Datum: middle of the blower's underside.
- Foot that joins a 12 kg centrifugal blower to four rubber buffers.
- The blower's housing ends below in two upright steel plates, 392 mm long. Their outer faces lie 39 mm behind and 38.5 mm in front of the datum.
- Buffers: 20 mm diameter, tapped M6 on top, at ±220 mm along the blower and ±33 mm across. Their screws are driven from above with the blower in place.
- The case's back sheet is 53 mm behind the datum and must not be touched.
- Motor: 2,750 rpm, 1.4 N m. A foam seal on the outlet presses the blower down with about 230 N more.
- Filtered room air, 18 to 26 °C.
- 800 needed a year.

A flat plate is enough, because the buffers stand only 24 mm beyond the ends of the housing. With the seal's push each carries about 90 N, which gives 2.1 N m and roughly 30 MPa in 3 mm steel. The plate stays stiff, so the springing is left to the rubber.

It is 480 mm long, which puts the screws clear of the housing for a key from above. At 98 mm wide it shows about 10 mm beyond each housing plate for a fillet weld and keeps 4 mm from the back sheet.

Four 6.6 mm holes clear the M6 screws, and the corners have an 8 mm radius. The blank is laser-cut from DC01, needs no folding, and is powder-coated with the welded housing.

The part in build123d (millimetres):

```python
"""Blower cradle. The origin is the datum, on the face that is welded to the housing; z points down."""

from build123d import *

CLEAR = {3: 3.4, 4: 4.5, 5: 5.5, 6: 6.6, 8: 9, 10: 12}  # clearance holes


def grid(xs, ys):
    return [(x, y) for x in xs for y in ys]


def row(pitch, count, middle=0):
    return [middle + pitch * (k - (count - 1) / 2) for k in range(count)]


def border(size, counts=(2, 2), middle=(0, 0)):
    """Evenly spaced spots round a rectangle."""
    xs, ys = (row(s / (n - 1), n, m) for s, n, m in zip(size, counts, middle))
    return [(x, y) for x, y in grid(xs, ys) if x in (xs[0], xs[-1]) or y in (ys[0], ys[-1])]


CRADLE, CRADLE_T = (480, 98), 3
BUFFERS = border((440, 66))
MIDDLE = [(0, 0)]


def oblongs(size, spots, corner):
    with BuildSketch() as outline:
        with Locations(*spots):
            RectangleRounded(*size, corner) if corner else Rectangle(*size)
    return outline.sketch


def blank(size, t, corner=0, at=(0, 0), z=0):
    extrude(Plane.XY.offset(z) * oblongs(size, [at], corner), t)


def holes(d, spots=MIDDLE, on=Plane.XY, reach=5):
    with Locations(*[on.location * Pos(*spot) for spot in spots]):
        Cylinder(d / 2, 2 * reach, mode=Mode.SUBTRACT)


with BuildPart() as cradle:
    blank(CRADLE, CRADLE_T, 8)
    holes(CLEAR[6], BUFFERS)

result = cradle.part
```
